A small robot's head is a hollow shell in two halves, front and rear, that are screwed to each other. It needs a fixed mount on the chest. Measure from the seam between the halves and from the head's underside.

- Two chest frames face each other, 14 mm ahead of the seam and 18 mm behind it, with their top edges 5 mm below the head.
- Each frame takes two 2.2 mm thread-forming screws, 11.3 mm either side of the middle and 8.8 mm below the head. They reach 8.4 mm into the mount.
- The head's floor is 2.1 mm thick, with an opening 14.5 mm wide and 14.4 mm deep that is split by the seam.
- The head must not turn or lift off. Pupils will pick the robot up by it: allow 50 N.
- 3,000 a year.

Since the head comes in halves, they can close round a post and need no screws of their own into the neck. The post is 14 x 14 mm; being square, it stops the head turning. A groove 2.5 mm high takes the head's floor, and a flange 2 mm thick overhangs it by 3 mm on each side. At 50 N each side carries 25 N: 25 x 1.5 / 9.3 mm³ is 4 MPa, little for PC-ABS.

Below the post, a bridge 30 mm wide and 8.5 mm high spans the 32 mm between the chest frames. That makes one moulding, parted in the plane of the head's seam, with all faces tapering from there to front and rear. Bridge and post are cored from both ends to a 2 mm web at the parting, which leaves about 2 mm above and below the bridge's hollow. The screw pilots are 1.85 mm and run deeper than the screws reach.

The model, in CadQuery:

```python
"""Neck. A bridge between the chest frames with a flanged post that the helmet's halves close round: Y up, Z forward from the helmet's seam; the helmet's underside is at Y = 145.5."""

import math
import cadquery as cq

DRAFT = 0.6
PILOT = 1.7
SERVO_FACE = 16
CHEST_Y = -5
NECK_HALF, NECK_LOW, NECK_TOP, NECK_POST, NECK_BOLT = 15, 132.5, 141, 14, (11.3, 136.7)
HEAD_Y = -7
HEAD_LOW = 145.5
HEAD_MIDDLE = 177
HEAD_R = 30
HEAD_WALL = 2


def slope(degrees):
    return math.tan(math.radians(degrees))


def pocket(spot, way, size, depth, draft, r):
    """A rounded rectangular tool from a spot along Z, narrowing by its draft."""
    outline = cq.Sketch().rect(*size).vertices().fillet(r)
    plane = cq.Plane(origin=spot, xDir=(1, 0, 0), normal=(0, 0, way))
    return cq.Workplane(plane).placeSketch(outline).extrude(depth, taper=draft)


def both_sides(points):
    """An outline from its right half."""
    return [*points, *[(-x, y) for x, y in reversed(points) if x]]


HEAD_FLOOR = HEAD_MIDDLE - (HEAD_MIDDLE - HEAD_LOW) * (1 - HEAD_WALL / HEAD_R)

bridge = both_sides([(NECK_HALF, NECK_LOW), (NECK_HALF, NECK_TOP)])
half, flange = NECK_POST / 2, HEAD_FLOOR + 0.3


def stem(inset=0):
    """The flanged post's outline, drawn in by inset on every side."""
    wide, narrow = half + 3 - inset, half - inset
    return both_sides([
        (wide, NECK_TOP - 1 + inset),
        (wide, HEAD_LOW - 0.1 - inset),
        (narrow, HEAD_LOW - 0.1 - inset),
        (narrow, flange + inset),
        (wide, flange + inset),
        (wide, flange + 2 - inset),
    ])


def neck_side(way):
    """The neck on one side of the seam: way is 1 for the front, -1 for the back."""
    length = SERVO_FACE + way * (HEAD_Y - CHEST_Y)
    side = cq.Plane(origin=(0, 0, 0), xDir=(way, 0, 0), normal=(0, 0, way))
    body = cq.Workplane(side).polyline(bridge).close().extrude(length, taper=DRAFT)

    if way > 0:
        flanged = cq.Workplane(side).polyline(stem()).close().extrude(half, taper=DRAFT)
    else:
        # the back of the post keeps sharp inner corners
        flanged = (
            cq.Workplane(side)
            .polyline(stem()).close()
            .workplane(offset=half)
            .polyline(stem(half * slope(DRAFT))).close()
            .loft(ruled=True)
        )
    body = body.union(flanged)

    body = body.cut(pocket((0, NECK_BOLT[1], way * length), -way, (15.6, 4.6), length - 1, DRAFT, 0.6))
    body = body.cut(
        pocket(
            (0, (NECK_TOP + flange) / 2 + 0.3, way * half),
            -way,
            (NECK_POST - 4.8, flange - NECK_TOP - 0.4),
            half - 1,
            DRAFT,
            0.6,
        )
    )

    end = cq.Plane(origin=(0, NECK_BOLT[1], way * length), xDir=(1, 0, 0), normal=(0, 0, -way))
    holes = (
        cq.Workplane(end)
        .pushPoints([(s * NECK_BOLT[0], 0) for s in (1, -1)])
        .circle((PILOT + 0.15) / 2)
        .extrude(length - 2.5, taper=0.55)
    )
    return body.cut(holes)


result = neck_side(1).union(neck_side(-1))
```
